Wanted: a wing rib that also holds a control-surface servo. Measure forward from the trailing edge and up or down from the chord plane.

A hinge spar's front face is at 156 mm; the leading edge's inside is at 1,377 mm. Inside the skins the wing reaches, up and down: 16/16 mm at 156, 39/39 at 390, 63/54 at 708, 75/48 at 1,000 and 70/37 at 1,200. Two skin panels meet edge to edge on this rib, above and below, and are bonded to it.

The servo bolts to the outboard face. Its 12 mm shaft passes at 390 mm on the chord plane; its M5 screws are at 372 and 484 mm, 18 mm up and down. Its rod, 25 mm above the shaft, peaks at 1,500 N. A 16 mm wide spar, as deep as the wing's inside, crosses at 708 mm, 3.5° off square; the rib drops over it from above, into a notch 10.1 mm wide and 17.5 mm deep in the spar's top. A 30 mm cable passage is needed at 570 mm, 8 mm up.

Each aircraft has two: 40 a year.

Two skin panels butt on this rib, so its edge must give both of them a bonding land. A 9 mm plate gives each about 4.5 mm. I use 6061-T6, cut by laser to the inside of the aerofoil less a 0.12 mm glue line. That line holds at the outboard face only: the cut is square and the wing deepens inboard. At the inboard face the gap above the rib is 0.4 mm at 1,000 mm, 1 mm at 1,200 mm and 2 mm at 1,300 mm, and the nose stands 7 mm back from the skin. The inner panel therefore needs a gap-filling epoxy paste along the front of the rib.

The rod's peak is 1,500 N. Shared by four screws, with the turning moment added, that is under 500 N each, or 11 MPa on the hole walls. The plate is solid around the screws and the shaft. The shaft hole is 16 mm, to clear the 12 mm shaft.

For the spar there is a slot 17.6 mm wide, open at the bottom. It stops about 14 mm below the upper edge, so the top of the rib runs on unbroken.

Everything else is a lattice with 4 mm diagonals and 4.5 mm caps, which takes out most of the weight. The cable hole sits in a solid stretch of its own. The fixing holes are finished in a drill jig.

The model, in build123d:

```python
"""Inner servo rib, number 3 of a family: the branches for other numbers do nothing here.

The plate lies flat: x is forward from the trailing edge, y up from the chord plane, and z = 0 is the middle of its thickness.
"""

import math
from bisect import bisect
from build123d import *

BOND = 0.12  # glue line between a skin and its frame
FRAME_T = 12
FIREWALL_Y = 832
MAIN_FRAME_Y = 1512
CARRY_T = 12
SPAR_T = 6
WING_HOSE = (1255, 38)
HOSE_HOLE = 24
REAR_SPAR = (FIREWALL_Y + FRAME_T + CARRY_T + SPAR_T / 2, 1600, 772, (688, 754))
MAIN_SPAR = (MAIN_FRAME_Y - CARRY_T - SPAR_T / 2, 860, 812, (688, 794))
ROUTED_R = 3.5  # inside corners of the lattice's bays
SKIN = 0.8
WING_Y, WING_Z, DIHEDRAL, TRAIL_SWEEP = 200, 706, 1.8, 3.5
EDGE = 1  # half thickness of a trailing edge
WING_TOP = ((0.25, 0.025), (0.5, 0.05), (0.7, 0.052), (0.9, 0.078), (1, 0.036), (1, 0))
WING_BOTTOM = ((0.25, 0.025), (0.48, 0.048), (0.65, 0.042), (0.93, 0.029), (1, 0.018), (1, 0))
TIP_X = 1950
WING = ((145, 0, 1935), (TIP_X, 0, 545), WING_TOP, WING_BOTTOM)
RIB_T, HINGE_SPAR_T = 9, 9
ELEVON_CHORD = 130
ELEVONS = {"inner": (748, 957, 842), "middle": (960, 1139, 995), "outer": (1142, 1748, 1209)}
HINGE_REACH = 17
SERVO_X = 26
ELEVON_ROD = 260
SERVO_RIB_XS = [rod + SERVO_X - RIB_T / 2 for _, _, rod in ELEVONS.values()]
RIB_XS = (275, 630, *SERVO_RIB_XS, 1500, 1756, TIP_X - RIB_T / 2)
RIB_BRIDGE, CONDUIT_Y, TIP_CONDUIT_Y = 14, 570, 400
AIRBAG_RIB_X = 450  # bridges the airbag and halves the widest bay
FLANGE_W = 16
TIP_SPAR_Y, TIP_SPAR_T, TIP_SPAR_RIB = 300, 9, 4
RIB_CAP, RIB_BAR = 4.5, 4
STRAP = (104, 16, 6)
STRAP_Z = -26
STRAP_BOLT_YS = (-43, -27, 27, 43)
ELEVON_SERVO_SCREWS = (112, 36, 38, 0)
WING_BAG = ((302, 603), (815, 1185))
BEARER_ZS = (15, 60)
FITTING_Y = 285


def polar(radius, degrees):
    return radius * math.cos(math.radians(degrees)), radius * math.sin(math.radians(degrees))


def corners(width, height, x=0, y=0):
    return [(x + i * width / 2, y + j * height / 2) for i in (1, -1) for j in (1, -1)]


def spot(place, x=0, y=0, z=0):
    return [round(v, 3) for v in (place * Pos(x, y, z)).position]


def smooth(points):
    return Edge.make_spline([Vector(point) for point in points], parameters=list(range(len(points))))


def holes(points, diameter):
    with Locations(*points):
        Circle(diameter / 2, mode=Mode.SUBTRACT)


def window(xs, ys, radius=0, mode=Mode.SUBTRACT):
    with Locations((sum(xs) / 2, sum(ys) / 2)):
        if radius:
            RectangleRounded(abs(xs[1] - xs[0]), abs(ys[1] - ys[0]), radius, mode=mode)
        else:
            Rectangle(abs(xs[1] - xs[0]), abs(ys[1] - ys[0]), mode=mode)


def figure(points, radius=0, mode=Mode.ADD):
    """A polygon with rounded corners."""
    face = Face(Wire.make_polygon(points))
    face = face if face.normal_at().Z > 0 else Face(Wire.make_polygon(points[::-1]))
    add(face.fillet_2d(radius, face.vertices()) if radius else face, mode=mode)


def plate(outline, thickness):
    """A flat piece, even about z = 0."""
    with BuildPart() as part:
        extrude(outline.sketch.moved(Pos(0, 0, -thickness / 2)), amount=thickness, dir=(0, 0, 1))
    return part.part


def bezier(points, t):
    while len(points) > 1:
        points = [(a[0] + (b[0] - a[0]) * t, a[1] + (b[1] - a[1]) * t) for a, b in zip(points, points[1:])]
    return points[0]


def foil(plan, x, side, wall=0, count=20):
    """One side of the aerofoil at span x, from trailing to leading edge, as (y, z); wall takes it inward, square to the skin."""
    (x0, trail0, lead0), (x1, trail1, lead1) = plan[:2]
    curve, share = plan[2 if side > 0 else 3], (x - x0) / (x1 - x0)
    trail, lead = trail0 + (trail1 - trail0) * share, lead0 + (lead1 - lead0) * share
    chord, sweep, taper = lead - trail, (trail1 - trail0) / (x1 - x0), (lead1 - trail1 - lead0 + trail0) / (x1 - x0)
    poles = [(trail + u * chord, h * chord + EDGE * (h > 0)) for u, h in curve]
    points = []
    for k in range(-1, count + 1):
        t = max(k, 0) / count
        y, z = bezier(poles, t) if k >= 0 else (trail, EDGE)
        run = (Vector(bezier(poles[1:], t)) - Vector(bezier(poles[:-1], t))).normalized()
        drift = -run.Y * (sweep + (y - trail) / chord * taper) + run.X * (z - EDGE) / chord * taper
        inset = wall * math.hypot(1, drift)
        points.append((y + inset * run.Y, side * (z - inset * run.X)))
    return points


def height(plan, x, y, side, wall=0):
    points = foil(plan, x, side, wall, 120)
    k = min(max(bisect([p[0] for p in points], y), 1), len(points) - 1)
    (y0, z0), (y1, z1) = points[k - 1:k + 1]
    return z0 + (z1 - z0) * (min(y, y1) - y0) / (y1 - y0)


def foil_outline(top, bottom, start):
    """The closed outline through two sides of an aerofoil, cut off at y = start."""
    edges, heels = [], []
    for points in (top, bottom):
        (y0, z0), (y1, z1) = points[:2]
        heels.append((start, z0 + (z1 - z0) * (start - y0) / (y1 - y0)))
        edges += [Edge.make_line(heels[-1], points[1]), smooth(points[1:])]
    return Wire([*edges, Edge.make_line(*heels)])


def rib_face(plan, x, start, wall=SKIN + BOND):
    face = Face(foil_outline(foil(plan, x, 1, wall), foil(plan, x, -1, wall), start))
    return face if face.normal_at().Z > 0 else -face


SPAR_FRAME = Pos(0, 0, WING_Z) * Rot(0, -DIHEDRAL, 0)  # x along the spars
WING_FRAME = SPAR_FRAME * Pos(0, WING_Y, 0) * Rot(0, 0, -TRAIL_SWEEP)  # x along the trailing edge


def grown(limits, by):
    return limits[0] - by, limits[1] + by


def lattice(nodes, bar):
    """Cuts a triangular bay between each three nodes of a zigzag, and leaves bars along its lines."""
    for triangle in zip(nodes, nodes[1:], nodes[2:]):
        a, b, c = map(Vector, triangle)
        sides = [(b - c).length, (c - a).length, (a - b).length]
        centre, radius = (a * sides[0] + b * sides[1] + c * sides[2]) / sum(sides), (b - a).cross(c - a).length / sum(sides)
        if radius > bar / 2 + ROUTED_R + 1:
            figure([centre + (p - centre) * (1 - bar / 2 / radius) for p in (a, b, c)], ROUTED_R, Mode.SUBTRACT)


def flange_ys(spar):
    """A spar's flanges point away from the other spar."""
    face = spar[0] + SPAR_T / 2 if spar is REAR_SPAR else spar[0] - SPAR_T / 2 + FLANGE_W
    return face - FLANGE_W, face


def spar_height(spar, x, side):
    return side * min(side * height(WING, *spot(WING_FRAME.inverse() * SPAR_FRAME, x, y)[:2], side, SKIN + BOND) for y in flange_ys(spar))


def spar_crossing(spar, rib_x):
    """Where a rib crosses a spar: along the spar, and along the rib."""
    cos, sin = polar(1, TRAIL_SWEEP)
    on_rib = (sum(flange_ys(spar)) / 2 - WING_Y + rib_x * sin) / cos
    return rib_x * cos + on_rib * sin, on_rib


STRAP_Y = spar_crossing(REAR_SPAR, RIB_XS[1])[1]
RIB_START = ELEVON_CHORD + HINGE_REACH + HINGE_SPAR_T
LAMP_SCREWS = [(y, 4) for y in (545, 570)]


def truss(limits, solid, depth_at):
    """Cuts a rib or spar between its limits to a lattice, but for the solid stretches; depth_at gives its upper or lower edge at a station."""
    start = limits[0]
    for end, resume in sorted([*solid, (limits[1], limits[1])]):
        end = min(end, limits[1])
        if end - start > 20:
            middle = (start + end) / 2
            count = max(1, round((end - start) / max(depth_at(middle, 1) - depth_at(middle, -1), 50)))
            stations = [start, *(start + (end - start) * k / count for k in range(count + 1)), end]
            lattice([(s, depth_at(s, (-1) ** k) - (-1) ** k * (RIB_CAP - RIB_BAR / 2)) for k, s in enumerate(stations)], RIB_BAR)
        start = max(start, resume)


def tip_spar_height(x, side):
    return side * min(side * height(WING, x, y, side, SKIN + BOND) for y in grown((TIP_SPAR_Y, TIP_SPAR_Y), TIP_SPAR_T / 2))


number = 3

x = RIB_XS[number - 1] if number else AIRBAG_RIB_X
outboard = x + RIB_T / 2
conduit = CONDUIT_Y if x < 1400 else TIP_CONDUIT_Y
shaft, heel = ELEVON_CHORD + ELEVON_ROD, 50 if outboard == TIP_X else RIB_START
solid = [grown((conduit, conduit), 18)]

def depth_at(y, side):
    return height(WING, outboard, y, side, SKIN + BOND)

with BuildSketch() as outline:
    add(rib_face(WING, outboard, heel))
    for spar in (REAR_SPAR, MAIN_SPAR):
        on_spar, y = spar_crossing(spar, x)
        if on_spar < spar[1]:
            window(grown((y, y), FLANGE_W / 2 + 0.8), (-200, spar_height(spar, on_spar, 1) - RIB_BRIDGE + 0.1))
            solid.append(grown((y, y), FLANGE_W / 2 + 5))
    if x >= RIB_XS[TIP_SPAR_RIB] and outboard < TIP_X:
        window(grown((TIP_SPAR_Y, TIP_SPAR_Y), TIP_SPAR_T / 2 + 0.2), (-200, tip_spar_height(x, 1) - RIB_BRIDGE + 0.1))
        solid.append(grown((TIP_SPAR_Y, TIP_SPAR_Y), TIP_SPAR_T))
    holes([(conduit, 8)], 30)
    if x in SERVO_RIB_XS:
        servo_screws = [(shaft + y, z) for y, z in corners(*ELEVON_SERVO_SCREWS)]
        holes([(shaft, 0)], 16)
        holes(servo_screws, 5.5)
        solid += [grown((y, y), 11) for y in (shaft, *(y for y, _ in servo_screws))]
    if number == 0:
        bag, roof = grown(WING_BAG[1], 4), BEARER_ZS[0] + 3
        window(bag, (-200, roof), ROUTED_R)
        truss(grown(bag, -2), [], lambda y, side: depth_at(y, 1) if side > 0 else roof)
        solid.append(grown(bag, 4))
    if number == 1:
        holes([WING_HOSE], HOSE_HOLE)
        solid.append((1240, 1270))
    if number == 2:
        holes([(FITTING_Y, z) for z in (-11, 11)], 6.6)
        holes([(STRAP_Y + y, STRAP_Z) for y in STRAP_BOLT_YS], 6)
        for y in (350, 420, 495):
            holes([(y, 0)], 2 * round(0.6 * depth_at(y, 1)))
        solid.append((FITTING_Y - 16, STRAP_Y + STRAP[0] / 2))
    if number == 7:
        holes(LAMP_SCREWS, 5.5)
        solid.append(grown([y for y, _ in LAMP_SCREWS], 10))
    if outboard == TIP_X:
        solid += [(heel, RIB_START + 4), grown((TIP_SPAR_Y, TIP_SPAR_Y), TIP_SPAR_T)]
    truss((heel + 4, foil(WING, outboard, 1)[-1][0] - 30), solid, depth_at)

result = plate(outline, RIB_T)
```
